All cables of a robot's console pass through one 50-pole connector, so that the console can be taken off. This part holds the fixed half inside the console. Datum: the connector's middle, with y toward the luggage.

- The socket's body is 64 x 16 mm and stands up through the part. Its flange lies underneath, with two M3 screws from below, 78 mm apart.
- The other half is pushed on from below with one hand. Allow 100 N either way.
- A level steel strap, 5 mm thick and 25 high, runs past from y = 15 to 20. Its lower edge is flush with the part's upper face.
- The console's front sheet is at y = -21.5.
- No nut can be held behind it once the console is closed up.
- 30 a year, dry.

A small flat bracket under the strap's lower edge is enough, because the push is straight up and down. It is S235 plate, 96 x 34 x 3 mm, laser cut and welded to the strap. Its back edge is flush with the strap's far side, so the whole 5 mm of the strap stands on it. Its front edge stops 7.5 mm short of the console's sheet.

The weakest section is beside the socket's opening, where 31 mm of width is left: 100 N x 8.5 mm over 31 x 3² / 6 = 46 mm³ is 18 MPa.

The opening is 65 x 17 mm, which gives the socket 0.5 mm all round. Nobody can hold a nut here, so the two screw holes are tapped M3 in the plate itself. Its 3 mm give six turns of thread. The plate's corners are rounded to 3 mm, which is kinder to the cables beside it. It is coated together with the console's frame.

The part in CadQuery (millimetres):

```python
"""Connector plate."""

import cadquery as cq

HOOP_DEPTH = 40  # from the console's face to the middle of the tube
CONSOLE_Y = -315
BACK_DEPTH = HOOP_DEPTH + 3
CONNECTOR = (64, 16)
CONNECTOR_PITCH = 78
CONNECTOR_Y = CONSOLE_Y + 23
CONNECTOR_PLATE = (96, 34, 3)

plate = (
    cq.Workplane("XY")
    .center(0, CONSOLE_Y + BACK_DEPTH - CONNECTOR_Y - CONNECTOR_PLATE[1] / 2)
    .box(*CONNECTOR_PLATE, centered=(True, True, False))
    .edges("|Z")
    .fillet(3)
)

window = (
    cq.Workplane("XY")
    .box(CONNECTOR[0] + 1, CONNECTOR[1] + 1, CONNECTOR_PLATE[2], centered=(True, True, False))
    .edges("|Z")
    .fillet(2)
)

screw_holes = (
    cq.Workplane("XY")
    .pushPoints([(-CONNECTOR_PITCH / 2, 0), (CONNECTOR_PITCH / 2, 0)])
    .circle(1.5)  # M3
    .extrude(CONNECTOR_PLATE[2])
)

result = plate.cut(window).cut(screw_holes)
```
